Three belt drives in each machine need a support for their return pulley, 900 a year in all. Take the pulley's axis as z, the belt's mid-plane as z = 0, and x as pointing away from the motor.

The mounting wall lies 50 mm from the axis and has two M5 threads at x ±29.5, z = -38. The pulley's shaft runs in two flanged ball bearings, 22 mm outside and 7 mm wide, with flanges of 25 × 1.5 mm. The shaft's collar and clip put the flange seats at z = -27 and z = -49. The pulley's own flange, 32 mm across, starts at z = -6.35.

The belt loads the shaft with up to 330 N toward the motor. It is tightened by moving the support 2 mm either way along x, with a key that can reach it only from the far end, in line with the belt.

Belt tension must be adjustable in place, from one end. The two M5 holes are therefore slots, 5.5 mm wide with 4 mm of stretch. An M4 thread in the end of one ear takes a set screw that bears on the M5 screw's shank and pushes the block outward. No separate tensioner is needed.

The block is a T milled from 6061-T6 plate, 22 mm thick, as the bearing flanges ask. One straight bore of 21.99 mm takes both bearings with a light press, so they are in line by construction. The boss is 36 mm wide and leaves 7 mm of metal round them. The bore's axis stands 37 mm above ears that are 13 mm thick and 84 mm long overall. There the 330 N causes 330 × 37 / 4,750 = 2.6 MPa in bending, which is low and only turns the block about the shaft's own axis. What tilts the shaft is the belt's offset of 38 mm from the middle of the block: 330 × 38 = 12,500 N mm twists the 36 × 22 mm stem with about 3 MPa and by 0.013°, so the stem keeps the shaft square. The slots alone don't: while the M5 screws are slack, the same moment can turn the block by 0.5 mm of play over 59 mm, or 0.5°. The block must therefore be set square to the belt before they are tightened.

The part in CadQuery (millimetres):

```python
"""Return block."""

import cadquery as cq

BOTH = (-1, 1)
DRIVE_STAND = 50
BRACKET_Z = (-49, -27)
EAR_T = 13
TENSION = 4
RETURN_BOSS = 18
RETURN_EARS = 42
BEARING_D = 22
BEARING_SEAT = BEARING_D - 0.01                       # K7
CLEARANCE = {3: 3.4, 4: 4.5, 5: 5.5, 6: 6.6, 8: 9}

RETURN_SCREWS = [(s * 29.5, 0) for s in BOTH]
JACK_SCREW = (RETURN_EARS, EAR_T / 2 - DRIVE_STAND, sum(BRACKET_Z) / 2)     # bears on a screw's shank and tightens the belt


def bearing_stand(boss, ears):
    wall, ear = -DRIVE_STAND, EAR_T - DRIVE_STAND
    return (
        cq.Workplane("XY", origin=(0, 0, BRACKET_Z[0]))
        .moveTo(-ears, wall)
        .lineTo(ears, wall)
        .lineTo(ears, ear)
        .lineTo(boss, ear)
        .lineTo(boss, 0)
        .threePointArc((0, boss), (-boss, 0))
        .lineTo(-boss, ear)
        .lineTo(-ears, ear)
        .close()
        .extrude(BRACKET_Z[1] - BRACKET_Z[0])
        .edges("|Z")
        .edges(cq.selectors.BoxSelector((-boss - 1, ear - 1, BRACKET_Z[0]), (boss + 1, ear + 1, BRACKET_Z[1])))
        .fillet(4.1)
    )


stand = bearing_stand(RETURN_BOSS, RETURN_EARS)
stand = stand.faces(">Z").workplane(origin=(0, 0, 0)).hole(BEARING_SEAT)

slots = (
    cq.Workplane("XZ", origin=(0, EAR_T - DRIVE_STAND, sum(BRACKET_Z) / 2))
    .pushPoints(RETURN_SCREWS)
    .slot2D(TENSION + CLEARANCE[5], CLEARANCE[5])
    .extrude(EAR_T)
)
jack_hole = cq.Workplane("YZ", origin=JACK_SCREW).circle(4 / 2).extrude(-10)

result = stand.cut(slots).cut(jack_hole)
```
